Four corner posts guide a stack of empty pallets in a palletizer's magazine. Design the member along each side on which two of the posts stand. Sixty a year.

Distances are from the middle of the magazine, heights from the floor. The member lies on a frame tube, 1390 mm long, whose flat top is at 810 mm and which spans 620 to 700 mm out. The posts' feet are at 870 mm. Each post is an angle of 4 mm sheet with legs 145 mm long; its outer corner is 580 mm from the middle in both directions, and the legs point inward. One leg stands along your member. The other stands clear of it, on an 8 mm gusset that is welded to your member's inner side.

Pallets reach 550 mm out, move up and down past it, and must find no ledge to catch on. A truck may knock a post with 1 kN at its top, 1045 mm above the foot.

The member has to fill 60 mm of height and bridge sideways from the frame tube to posts that stand 40 mm further in. S235 box tube, 80 x 60 x 3 mm laid flat, does both. It spans 572 to 652 mm, so it overlaps the frame tube by 32 mm and carries the post's leg at 576 to 580 mm.

That leg stands where the tube's 6 mm corner radius begins. What shows inside the post is therefore a rounded edge, not a ledge, and it stays 22 mm from the pallets.

A knock of 1 kN at the post's top, 1075 mm above the tube's axis, twists the sill with 1.08 kN m. In a closed tube of this size that is about 40 MPa of shear; an open channel would twist far more.

It is sawn to 1280 mm, which leaves 60 mm beyond each post for welding. The tube has no holes.

CAD program (FreeCAD, mm):

```python
"""Magazine sill.

The origin is in the tube's middle, 612 out from the magazine's middle and 840 above the floor. z runs along the tube and y points up.
"""

import FreeCAD as App
import Part
from FreeCAD import Vector

TUBE_80 = (80, 60, 3)  # width, height, wall
SILL_L = 1280


def rounded_bar(w, h, radius):
    """A bar of SILL_L with rounded long edges, centred on the origin."""
    bar = Part.makeBox(w, h, SILL_L, Vector(-w / 2, -h / 2, -SILL_L / 2))
    long_edges = [e for e in bar.Edges if abs(e.Length - SILL_L) < 1e-6]
    return bar.makeFillet(radius, long_edges)


w, h, wall = TUBE_80
outside = rounded_bar(w, h, 2 * wall)
inside = rounded_bar(w - 2 * wall, h - 2 * wall, wall)

result = outside.cut(inside)
Part.show(result)
```
